- Body of a small free-rolling school cart; 2,000 a year.
- Datum: midpoint of the four axles; x rearward, y across, z up. Table at z = -17.5 mm.
- Wheels at x = ±41.5, y = ±30. Each bore is 5.4 mm from 1 mm outboard to 1.5 mm inboard of the wheel's plane, then widens to 7.4 mm and ends 6 mm inboard. A 7 mm counterbore, 1.1 mm deep, lies outboard.
- Wheels turn freely, go on without tools and resist a 50 N pull.
- A sensor module plugs in at x = 15, y = 30 by a hexagonal peg, 7.94 mm across flats, whose catches grip 11 mm below its seat. Round the peg's top, a cone reaches 0.8 mm below the seat; it narrows from 11.6 mm across at the seat to 7 mm, and each socket needs a countersink for it. To clear its fingers, the body stays inside y = 23.5 between x = 22.7 and 33.5, save for a fillet of up to 1 mm in the front corner.
- Similar accessories plug in elsewhere.
- Two steel bars, 110 x 8 x 7.3 mm, ride below the top surface.
- A hand leans on the middle with 100 N; a fall puts about 100 N on one wheel; a launcher pushes the rear end at z = -2.5 to 2.5.

One ABS injection moulding does all of this, pins included. It parts at axle height and the pins' splits stand upright, so the two mould halves form them without slides.

Each pin has a 5.2 mm outer and a 7.2 mm inner journal, for 0.2 mm of play. Its barbs measure 6.1 mm across, so each half closes by 0.35 mm to pass the bore. As a plain beam that is 1.5 x 2 x 0.35 / 7.2² = 2% strain; the taper should lower it, which a test must show. Under the hand's 25 N a wheel the root sees about 9 MPa; a fall gives about 35 MPa and may mark it.

The body is 11 mm deep, so the peg's catches reach its underside. Two channels, 8.75 mm wide and 8.5 mm deep, sink the bars. Pockets from below leave a 2.5 mm deck; the four lengthwise walls, 2 to 2.5 mm thick, carry the hand's 100 x 83 / 4 = 2,075 N mm at about 11 MPa.

Ten hexagonal sockets, 8 mm across flats, have lower mouths chamfered 0.5 mm for the catches.

CAD program (FreeCAD, mm):

```python
"""Chassis."""

import math
import FreeCAD as App
import Part
from FreeCAD import Vector

WHEELBASE, TRACK = 83, 60
BODY_L, BODY_W, BODY_H = 118, 46.5, 11
WALL, EDGE_R, DRAFT, FINE_DRAFT = 2.5, 0.8, 1, 0.5
BEAM_L, BEAM_SPAN, BEAM_R, BEAM_ROOT_R = 45, 74, 3.5, 1
REAR_R = 1.5  # the rear end is a plain wall
BAY_W, BAY_END = 19, -23.5
CHANNEL_L = 112
CHANNEL_DEPTH = BODY_H - WALL  # a 50 g steel bar, 110 x 8 x 7.3, lies below the deck in each channel
CHANNEL_W = (BODY_W - BAY_W) / 2 - 2 * WALL
CHANNEL_Y = (BODY_W + BAY_W) / 4
PRONG_TIP, PRONG_ARC_R = -63.2, 14
BEAD_X, BEAD_R, BEAD_H, BEAD_PROUD = -61.5, 1, 5.3, 0.6
GROOVE_X, GROOVE_W, GROOVE_DEPTH = -56.4, 2.5, 1
PITCH, HEX_AF, SINK_D, SINK_DEPTH = 15, 8, 12, 0.8
SOCKET_CHAMFER = 0.5  # round each socket's lower mouth, where a peg's catches bear
DIMPLE_D, DIMPLE_DEPTH = 8, 0.3
ROW_Y = 2 * PITCH
MIDDLE_SOCKETS = [(k * PITCH, 0) for k in range(4)]
BEAM_SOCKETS = [(k * PITCH, side * ROW_Y) for side in (-1, 1) for k in (-1, 0, 1)]  # the far beam mirrors the near one
RIB, BEAM_INNER_WALL = 1.5, 2  # coring of the underside
CORE_R, ROOT_R = 0.7, 0.5  # inside corners of pockets, upright and at the floor
RIM_W = 4.2
COUNTERBORE_DEPTH = 1.1
BORE_D = 5.4
INNER_BORE_D = 7.4
BORE_L = 7
OUTER_LAND, INNER_LAND = 2.5, 1.3  # the wheel's load lies on the outer land, which straddles the tyre's plane
BORE_OUTER = RIM_W / 2 - COUNTERBORE_DEPTH
HUB_END = BORE_OUTER - BORE_L
RUNNING_PLAY, END_FLOAT, SHOULDER_D = 0.2, 0.3, 9
JOURNAL_D, PIN_ROOT_D = BORE_D - RUNNING_PLAY, INNER_BORE_D - RUNNING_PLAY
BARB_W, BARB_TAPER, SPLIT_W, SPLIT_DRAFT, SPLIT_BEVEL = 6.1, 12, 1.1, 5, 0.3
SPLIT_ROOT_W, SPLIT_ROOT_R, SPLIT_FLARE_L, BLEND_R = 3.2, 1.2, 5, 3  # the split widens to a round end
SHOULDER_Y = TRACK / 2 + HUB_END - END_FLOAT / 2
BARB_Y = TRACK / 2 + BORE_OUTER + END_FLOAT / 2
PIN_END_Y = (TRACK + RIM_W) / 2
FACE_R = 0.3
PLAY = 0.1


def hexagon(across_flats, x, y):
    """Sharp corners of a hexagon about (x, y), the first on +x."""
    r = across_flats / 2 / math.cos(math.radians(30))
    return [(x + r * math.cos(math.radians(a)), y + r * math.sin(math.radians(a)), 0) for a in range(0, 360, 60)]


def rounds(corners, z=0, lean=0):
    """Centre, start, middle and end of the arc at each corner (x, y, radius), counterclockwise, with the sides moved in by lean."""
    arcs = []
    for (x0, y0, _), (x, y, r), (x1, y1, _) in zip(corners[-1:] + corners[:-1], corners, corners[1:] + corners[:1]):
        a = Vector(y0 - y, x - x0, 0).normalize()  # inward normals of the two sides
        b = Vector(y - y1, x1 - x, 0).normalize()
        turn = math.copysign(1, a.cross(b).z)
        mitre = (a + b) * (1 / (1 + a.dot(b)))
        if r or (turn < 0 and lean > 0):  # a sharp inner corner opens into a cone
            centre = Vector(x, y, z) + mitre * (turn * r)
            reach = turn * r - lean
        else:
            centre = Vector(x, y, z) + mitre * lean
            reach = 0
        middle = (a + b).normalize()
        arcs.append((centre, centre - a * reach, centre - middle * reach, centre - b * reach))
    return arcs


def flat_face(arcs):
    """The face bounded by the arcs and the straight lines between them."""
    edges = []
    for (_, start, middle, end), (_, onward, _, _) in zip(arcs, arcs[1:] + arcs[:1]):
        if (end - start).Length > 1e-6:
            edges.append(Part.Arc(start, middle, end).toShape())
        edges.append(Part.LineSegment(end, onward).toShape())
    return Part.Face(Part.Wire(edges))


def drafted(corners, z, amount, angle, end_r=0):
    """The outline extruded from level z, with its sides leaning in by the angle and its far end rounded."""
    near = rounds(corners, z)
    far = rounds(corners, z + amount, abs(amount) * math.tan(math.radians(angle)))
    faces = [flat_face(near), flat_face(far)]
    for i in range(len(corners)):
        k = (i + 1) % len(corners)
        centre, far_start, _, far_end = far[i]
        if (far_end - far_start).Length > 1e-6:
            a, b = far_start - centre, far_end - centre
            side = Part.LineSegment(near[i][1], far_start).toShape()
            faces.append(side.revolve(centre, a.cross(b), math.degrees(a.getAngle(b))))
        faces.append(Part.Face(Part.makePolygon([near[i][3], near[k][1], far[k][1], far_end, near[i][3]])))
    prism = Part.Solid(Part.makeShell(faces))
    if end_r:
        prism = prism.makeFillet(end_r, [e for e in prism.Edges if abs(e.CenterOfMass.z - z - amount) < 0.001])
    return prism


def upper_frame():
    """The chassis above its parting plane: body, side beams, bay and forks."""
    front = PRONG_TIP - 1
    channel_in, channel_out = CHANNEL_Y - CHANNEL_W / 2, CHANNEL_Y + CHANNEL_W / 2
    plan = [
        (BODY_L / 2, BODY_W / 2, REAR_R),
        (BEAM_L / 2, BODY_W / 2, BEAM_ROOT_R),
        (BEAM_L / 2, BEAM_SPAN / 2, BEAM_R),
        (-BEAM_L / 2, BEAM_SPAN / 2, BEAM_R),
        (-BEAM_L / 2, BODY_W / 2, BEAM_ROOT_R),
        (front, BODY_W / 2, 0),
        (front, channel_out, 0),
        (-BODY_L / 2, channel_out, 0),
        (-BODY_L / 2, channel_in, 0),
        (front, channel_in, 0),
        (front, BAY_W / 2, 0),
        (BAY_END, BAY_W / 2, 0),
    ]
    plan += [(x, -y, r) for x, y, r in reversed(plan)]
    half = drafted(plan, 0, BODY_H / 2, DRAFT)

    # the prongs' tips are arcs
    tip = Part.makeBox(BODY_H / 2, 2 * BODY_W, BODY_H + 1, Vector(PRONG_TIP - BODY_H / 4, -BODY_W, -(BODY_H + 1) / 2))
    tip = tip.cut(Part.makeCylinder(PRONG_ARC_R, 2 * BODY_W + 2, Vector(PRONG_TIP + PRONG_ARC_R, -BODY_W - 1, 0), Vector(0, 1, 0)))
    half = half.cut(tip)
    top = [e for e in half.Edges if e.CenterOfMass.z > BODY_H / 2 - 0.001]
    tips = [e for e in half.Edges if e.CenterOfMass.x < -BODY_L / 2 and not isinstance(e.Curve, Part.Line)]
    half = half.makeFillet(EDGE_R, top + tips)

    # a groove in each wall of the bay
    x, y = GROOVE_W / 2, BAY_W / 2 + GROOVE_DEPTH
    groove = [(GROOVE_X - x, -y, 0), (GROOVE_X + x, -y, 0), (GROOVE_X + x, y, 0), (GROOVE_X - x, y, 0)]
    half = half.cut(drafted(groove, 0, BODY_H / 2, -DRAFT))

    # a bead inside each prong's tip
    bead = Part.makeCone(BEAD_R, BEAD_R - BEAD_H * math.tan(math.radians(DRAFT)), BEAD_H)
    bead = bead.makeFillet(EDGE_R, [e for e in bead.Edges if e.CenterOfMass.z > BEAD_H - 0.001])
    bead_y = CHANNEL_W / 2 + BEAD_R - BEAD_PROUD
    beads = [bead.translated(Vector(BEAD_X, side * CHANNEL_Y + k * bead_y, 0)) for side in (-1, 1) for k in (-1, 1)]
    return half.fuse(beads).removeSplitter()


def axle_pin():
    """A split snap pin along +y: shoulder, inner journal, cone, outer journal and barbed head."""
    foot, root, journal = (BODY_W - WALL) / 2, PIN_ROOT_D / 2, JOURNAL_D / 2
    cone = (SHOULDER_Y + INNER_LAND, BARB_Y - OUTER_LAND - END_FLOAT)
    origin, along = Vector(0, 0, 0), Vector(0, 1, 0)
    section = [
        (0, foot, 0),
        (SHOULDER_D / 2, foot, 0),
        (SHOULDER_D / 2, SHOULDER_Y, 0),
        (root, SHOULDER_Y, ROOT_R),
        (root, cone[0], 0),
        (journal, cone[1], BLEND_R),
        (journal, BARB_Y, 0),
        (0, BARB_Y, 0),
    ]
    pin = flat_face(rounds(section)).revolve(origin, along, 360)

    # each leg's head is half a cone, set outwards to form the barb
    end = journal - (PIN_END_Y - BARB_Y) * math.tan(math.radians(BARB_TAPER))
    head = flat_face(rounds([(0, BARB_Y, 0), (journal, BARB_Y, 0), (end, PIN_END_Y, FACE_R), (0, PIN_END_Y, 0)]))
    heads = []
    for side in (-1, 1):
        leg = head.rotated(origin, along, -90 * side).revolve(origin, along, 180)
        heads.append(leg.translated(Vector(side * (BARB_W - JOURNAL_D) / 2, 0, 0)))
    pin = pin.fuse(heads)

    gap = [(SPLIT_ROOT_W / 2, SHOULDER_Y + PLAY, SPLIT_ROOT_R), (SPLIT_W / 2, SHOULDER_Y + SPLIT_FLARE_L, 0), (SPLIT_W / 2, PIN_END_Y + 1, 0)]
    gap += [(-x, y, r) for x, y, r in reversed(gap)]
    pin = pin.cut([drafted(gap, 0, way * (SHOULDER_D / 2 + PLAY), -SPLIT_DRAFT) for way in (-1, 1)])

    # the legs' edges are broken where the bore runs on them
    apex, reach = journal - SPLIT_W / 2 - 2 * SPLIT_BEVEL, SPLIT_W / 2 + 2 * SPLIT_BEVEL
    bevel = [(0, apex), (reach, journal), (reach, root), (-reach, root), (-reach, journal), (0, apex)]
    for side in (-1, 1):
        profile = Part.Face(Part.makePolygon([Vector(x, cone[0], side * z) for x, z in bevel]))
        pin = pin.cut(profile.extrude(Vector(0, PIN_END_Y - cone[0], 0)))
    return pin.removeSplitter()


def deck_pockets():
    """Plan of the pockets that core the deck and the side beams from below"""
    flat = HEX_AF / 2 + RIB
    corner = flat / math.cos(math.radians(30))

    # the middle pockets lie between ribs that carry the sockets
    y = BAY_W / 2
    flank = [(RIB / 2, y), (RIB / 2, flat), (corner / 2, flat), (corner, 0), (corner / 2, -flat), (RIB / 2, -flat), (RIB / 2, -y)]
    front, rear = BAY_END + WALL, BODY_L / 2 - WALL
    lefts = [[(front, y), (front, -y)]] + [[(s + a, b) for a, b in flank] for s, _ in MIDDLE_SOCKETS]
    rights = [[(s - a, -b) for a, b in flank] for s, _ in MIDDLE_SOCKETS] + [[(rear, -y), (rear, y)]]
    pockets = [left + right for left, right in zip(lefts, rights)]

    # a beam's pocket runs along the body and reaches out between the sockets
    inner = CHANNEL_Y + CHANNEL_W / 2 + BEAM_INNER_WALL
    low, high = ROW_Y - flat, BEAM_SPAN / 2 - WALL
    high_x = corner - (high - ROW_Y) / math.tan(math.radians(60))
    beam = [
        (BEAM_L / 2 - WALL, inner),
        (BEAM_L / 2 - WALL, low),
        (PITCH - corner / 2, low),
        (PITCH - corner, ROW_Y),
        (PITCH - high_x, high),
        (high_x, high),
        (corner, ROW_Y),
        (corner / 2, low),
    ]
    beam += [(-a, b) for a, b in reversed(beam)]
    pockets += [beam, [(-a, -b) for a, b in beam]]
    return [[(a, b, CORE_R) for a, b in pocket] for pocket in pockets]


def channels():
    """The two channels for the added masses."""
    troughs = []
    for side in (-1, 1):
        x, low, high = CHANNEL_L / 2, side * CHANNEL_Y - CHANNEL_W / 2, side * CHANNEL_Y + CHANNEL_W / 2
        plan = [(-x, low, CORE_R), (x, low, CORE_R), (x, high, CORE_R), (-x, high, CORE_R)]
        troughs.append(drafted(plan, BODY_H / 2, -CHANNEL_DEPTH, DRAFT, ROOT_R))
    return troughs


frame, troughs, pin, pockets = upper_frame(), channels(), axle_pin(), deck_pockets()
dimple_r = (DIMPLE_D**2 / 4 + DIMPLE_DEPTH**2) / (2 * DIMPLE_DEPTH)
chassis = frame.fuse(frame.mirror(Vector(0, 0, 0), Vector(0, 0, 1))).removeSplitter()
chassis = chassis.cut(troughs)
rims = [
    e
    for e in chassis.Edges
    if e.CenterOfMass.z > BODY_H / 2 - 0.001
    and abs(e.CenterOfMass.x) < CHANNEL_L / 2 + 0.01
    and abs(abs(e.CenterOfMass.y) - CHANNEL_Y) < CHANNEL_W / 2 + 0.01
]
chassis = chassis.makeFillet(EDGE_R, rims)
chassis = chassis.cut([drafted(pocket, -BODY_H / 2, BODY_H - WALL, FINE_DRAFT, ROOT_R) for pocket in pockets])

# accessory sockets: a hexagon 8 across flats at the waist, a self-holding taper to each face
sockets = MIDDLE_SOCKETS + BEAM_SOCKETS
for way in (-1, 1):
    chassis = chassis.cut([drafted(hexagon(HEX_AF, x, y), 0, way * BODY_H / 2, -FINE_DRAFT) for x, y in sockets])
chassis = chassis.removeSplitter()
mouths = [
    e
    for e in chassis.Edges
    if e.CenterOfMass.z < -BODY_H / 2 + 0.001
    and any(math.hypot(e.CenterOfMass.x - x, e.CenterOfMass.y - y) < (HEX_AF + RIB) / 2 for x, y in sockets)
]
chassis = chassis.makeChamfer(SOCKET_CHAMFER, mouths)

# a shallow dimple in line with the middle sockets
chassis = chassis.cut(Part.makeSphere(dimple_r, Vector(-PITCH, 0, BODY_H / 2 - DIMPLE_DEPTH + dimple_r)))
chassis = chassis.cut([Part.makeCone(HEX_AF / 2 - PLAY, SINK_D / 2, SINK_DEPTH, Vector(x, y, BODY_H / 2 - SINK_DEPTH)) for x, y in sockets])

pins = [
    pin.rotated(Vector(0, 0, 0), Vector(0, 0, 1), turn).translated(Vector(end * WHEELBASE / 2, 0, 0))
    for end in (-1, 1)
    for turn in (0, 180)
]
result = chassis.fuse(pins).removeSplitter()
Part.show(result)
```
